A rubber bearing seal needs something stiff inside it, or its rim will work out of its groove. The rubber is moulded straight onto this stiffener. Positions count from the ball plane: the seal rests against a fixed steel face at 16 mm, which starts at 126 mm diameter, and it is pushed in past a land of 131.8 mm. A turning shoulder of 94 mm diameter passes through the middle, and the seal's flexible lip starts at 101 mm. The ball cage reaches out to 14.5 mm, and a spinning disc begins at 20 mm. There is no bearing load on it, only the push of fitting, in grease at up to 80 °C. Plan for 20,000 a year.

All it has to do is stay round and flat, so it is a plain ring of 0.8 mm mild steel. A compound die cuts both edges in one stroke, which keeps them concentric: the mould centres the ring by its hole, and the outside, which rubber surrounds, must run true to that. A phosphate coat gives the rubber a surface to bond to.

The outside is 129 mm. That overlaps the fixed face by 1.5 mm all round, so the steel is backed by steel, and it leaves 1.4 mm a side to the land for rubber that can squeeze past. The hole is 104 mm: it stops 1.5 mm outside the root of the lip, which stays free to flex, and keeps the steel 5 mm from the turning shoulder.

The model, in build123d:

```python
"""Seal carrier."""

from build123d import *

SEAL_Z0 = 16
CARRIER_T, CARRIER_R0, CARRIER_R1 = 0.8, 52, 64.5

with BuildPart() as carrier:
    with BuildSketch(Plane.XY.offset(SEAL_Z0)):
        Circle(CARRIER_R1)
        Circle(CARRIER_R0, mode=Mode.SUBTRACT)
    extrude(amount=CARRIER_T)

result = carrier.part
```
